This part closes the rear of a telescope mount's polar housing and holds the shaft's tail bearing, 60 x 78 x 10 mm, under 0.9 kN of radial load. From the polar axis and the housing's rear face: the housing has a 94 mm radius over the top, flat sides 188 mm apart and a belly 138 mm down, with M5 threads at ±61 across and 61 up, ±86 level, and ±87 and 102 down, and 5 mm dowels at ±87 and 82 down; the bearing lies 4 to 14 mm inside, and its outer ring must slide against a wave washer 3 mm high. A 67 mm shaft nut turns behind it, motor leads with their plugs pass out about 60 mm below the axis and bend back into the hollow shaft, and a cover needs M4 threads on a rectangle 112 mm high and 96 mm wide, centred 18 mm down. Dew is usual; build rate 120 a year.

The bearing sits inside the housing, so a 92 mm boss reaches 14 mm in. Its 78.03 mm seat is 13 mm deep, for the ring and its washer, and leaves a 7 mm wall. Aluminium shrinks more than the ring's steel, by 0.009 mm on this diameter for every 10 °C, so in a seat of 78.01 mm a ring of full size sticks below about 9 °C and can't slide on a cold night. The 0.03 mm of play keeps the ring free down to about -13 °C, so the seat is held to +0.02 and -0 mm, measured after anodising. The shoulder bore of 69 mm clears the nut by 1 mm all round; its rear edge has a 4 mm chamfer, because the leads bend there.

Position matters more than strength. Seat, dowel hole and dowel slot are cut from the inside in one set-up. One dowel fits a round hole. The other has a slot 5.04 mm wide and 1 mm longer, so a small error over 174 mm cannot jam it.

The cap is milled from 6061-T6, the outline 16 mm thick. A pocket leaves a 6 mm web and a rim that follows the housing's wall. Six M5 heads are sunk 5 mm, and a 29 x 36 mm window passes the leads. They bend round the window's rear edge too, which could chafe them if it were sharp, so it has a 2 mm chamfer.

The model, in build123d:

```python
"""Rear cap. Closes the housing and carries the tail bearing.

The origin lies on the pivots on which the housing tilts; x is up and z runs into the housing. The polar axis is at x = 118, the housing's rear face at z = -20.
"""

from collections import namedtuple
from math import cos, radians, sin
from build123d import *

RUN = 0.04
SEAT = 0.03  # play of the bearing's outer ring, on diameter, so that it still slides in the cold; the seat is held to +0.02 and -0 after anodising
DOWEL_SLOT = 1  # the second dowel of a pair stands in a slot, so much longer than wide; its width has running play and is held to +-0.02
LEAD_IN = 0.5
CLEARANCE = {3: 3.4, 4: 4.5, 5: 5.5, 6: 6.6, 8: 9, 10: 11, 16: 18}
HEAD_ROOM = {3: 6.5, 4: 8, 5: 9.5, 6: 11, 8: 14, 10: 17}
RISE, HOUSING_R, HOUSING_WALL, HOUSING_SIDE = 118, 94, 4, 13
HOUSING_REAR = -20
HOUSING_BELLY = -20
PORT_R, PORT_ANGLES, PORT_LOW, DOWEL_LOW, SIDE_Y = 86, (45, 90), 16, 36, 87
CAP_T, CAP_BOSS_D, CAP_BOSS_H, CAP_DOWEL_DEPTH = 16, 92, 14, 8
PANEL_X = 100
PANEL_SCREWS = (112, 96)
CAP_LEAD = (42, 71)
Tail = namedtuple("Tail", "bore split d w shoulder shaft_d shaft_bore nut_d")
RA_TAIL = Tail(60, 68, 78, 10, 69, 63, 55, 67)
WAVE_ROOM = 3


def polar(r, angle, centre=(0, 0)):
    return centre[0] + r * cos(radians(angle)), centre[1] + r * sin(radians(angle))


def corners(w, h=None, centre=(0, 0)):
    return [(centre[0] + i * w / 2, centre[1] + j * (h or w) / 2) for i in (1, -1) for j in (1, -1)]


def mirrored(spots):
    return [(x, s * y) for x, y in spots for s in (1, -1)]


HOUSING_SCREWS = mirrored([polar(PORT_R, a, (RISE, 0)) for a in PORT_ANGLES] + [(PORT_LOW, SIDE_Y)])
HOUSING_DOWELS = mirrored([(DOWEL_LOW, SIDE_Y)])
Z = Vector(0, 0, 1)
ON_TOP = (Align.CENTER, Align.CENTER, Align.MIN)
BELOW = (Align.CENTER, Align.CENTER, Align.MAX)


def facing(spots, out):
    """A place at each point, with z along out."""
    return [Plane(origin=p, z_dir=out).location for p in spots]


def level(spots, z):
    return [(x, y, z) for x, y in spots]


def drill(spots, out, d, depth):
    with Locations(*facing(spots, out)):
        Cylinder(d / 2, depth, align=BELOW, mode=Mode.SUBTRACT)


def bevel(spots, out, d, size=LEAD_IN):
    with Locations(*facing(spots, out)):
        Cone(d / 2, d / 2 + size, size, align=BELOW, mode=Mode.SUBTRACT)


def counterbore(spots, out, d, depth, sink):
    drill(spots, out, CLEARANCE[d], depth)
    drill(spots, out, HEAD_ROOM[d], sink)


def dowel_holes(pair, z, d, depth):
    """From z up, for two dowels in a row along y: a reamed hole locates the piece, and a slot that points at it keeps it from turning."""
    drill(level(pair[:1], z), -Z, d, depth)
    bolt_slots(pair[1:], DOWEL_SLOT, d + RUN, z, depth, 90)


def outline(points, plane=Plane.XY):
    """A polygon; a third number rounds that corner."""
    with BuildSketch() as sketch:
        with BuildLine():
            Polyline(*[p[:2] for p in points], close=True)
        make_face()
        for p in points:
            if len(p) > 2:
                fillet(sketch.vertices().sort_by_distance((p[0], p[1], 0))[0], p[2])
    return plane * sketch.sketch


def pad(x0, x1, y0, y1, r=0, plane=Plane.XY):
    with BuildSketch() as sketch:
        with Locations(((x0 + x1) / 2, (y0 + y1) / 2)):
            RectangleRounded(abs(x1 - x0), abs(y1 - y0), r) if r else Rectangle(abs(x1 - x0), abs(y1 - y0))
    return plane * sketch.sketch


def block(x0, x1, y0, y1, z0, z1, r=0, mode=Mode.ADD):
    """A box with its upright edges rounded."""
    extrude(pad(x0, x1, y0, y1, r, Plane.XY.offset(z0)), z1 - z0, dir=Z, mode=mode)


def corner_angles(sketch):
    """Each corner of the sketch that is being built, with the angle that the face fills there."""
    face = sketch.faces()[0]
    return [(v, 10 * sum(face.is_inside(Vector(v) + Vector(polar(0.2, a))) for a in range(1, 360, 10))) for v in sketch.vertices()]


def round_points(sketch, r):
    fillet([v for v, angle in corner_angles(sketch) if angle < 165], r)


def housing_outline():
    with BuildSketch() as back:
        with Locations((RISE, 0)):
            Circle(HOUSING_R)
        add(pad(HOUSING_BELLY, RISE, -HOUSING_R, HOUSING_R))
        fillet(back.vertices().group_by(Axis.X)[0], 2)
    return back.sketch


def housing_room():
    """The hollow, with thick low sides for the pivots and a bead for each of the four upper end screws."""
    wide, narrow, floor = HOUSING_R - HOUSING_WALL, HOUSING_R - HOUSING_SIDE, HOUSING_BELLY + HOUSING_WALL
    with BuildSketch() as room:
        with Locations((RISE, 0)):
            Circle(wide)
        add(pad(floor - 50, RISE, -HOUSING_R, HOUSING_R), mode=Mode.SUBTRACT)
        half = [(RISE, wide), (72, wide), (52, narrow), (floor, narrow)]
        add(outline(half + [(x, -y) for x, y in half[::-1]]))
        with Locations(*HOUSING_SCREWS[:4]):
            Circle(6.5, mode=Mode.SUBTRACT)
        round_points(room, 7)
    return room.sketch


def bolt_slots(spots, length, width, z, depth, rotation=0):
    with BuildSketch(Plane.XY.offset(z)) as slots:
        with Locations(*spots):
            SlotCenterToCenter(length, width, rotation=rotation)
    extrude(slots.sketch, depth, dir=Z, mode=Mode.SUBTRACT)


back, boss = HOUSING_REAR - CAP_T, HOUSING_REAR + CAP_BOSS_H
with BuildPart() as cap:
    extrude(Plane.XY.offset(back) * housing_outline(), CAP_T, dir=Z)
    chamfer(cap.edges().group_by(Axis.Z)[0], 1.5)
    extrude(Plane.XY.offset(back + 6) * housing_room(), CAP_T, dir=Z, mode=Mode.SUBTRACT)
    with Locations((RISE, 0, back)):
        Cylinder(CAP_BOSS_D / 2, boss - back, align=ON_TOP)
    drill([(RISE, 0, boss)], Z, RA_TAIL.shoulder, boss - back)
    drill([(RISE, 0, boss)], Z, RA_TAIL.d + SEAT, RA_TAIL.w + WAVE_ROOM)
    bevel([(RISE, 0, boss)], Z, RA_TAIL.d + SEAT)
    bevel([(RISE, 0, back)], -Z, RA_TAIL.shoulder, 4)  # the leads bend round this edge
    block(*CAP_LEAD, -18, 18, back, back + 6, 7, Mode.SUBTRACT)
    window_rim = cap.edges().group_by(Axis.Z)[0].filter_by(lambda e: CAP_LEAD[0] - 1 < e.center().X < CAP_LEAD[1] + 1 and abs(e.center().Y) < 19)
    chamfer(window_rim, 2)  # the leads bend round this edge too
    counterbore(level(HOUSING_SCREWS, back), -Z, 5, CAP_T, 5)
    dowel_holes(HOUSING_DOWELS, HOUSING_REAR - CAP_DOWEL_DEPTH, 5, CAP_DOWEL_DEPTH)
    drill(level(corners(*PANEL_SCREWS, (PANEL_X, 0)), back), -Z, 4, 6)

result = cap.part
```
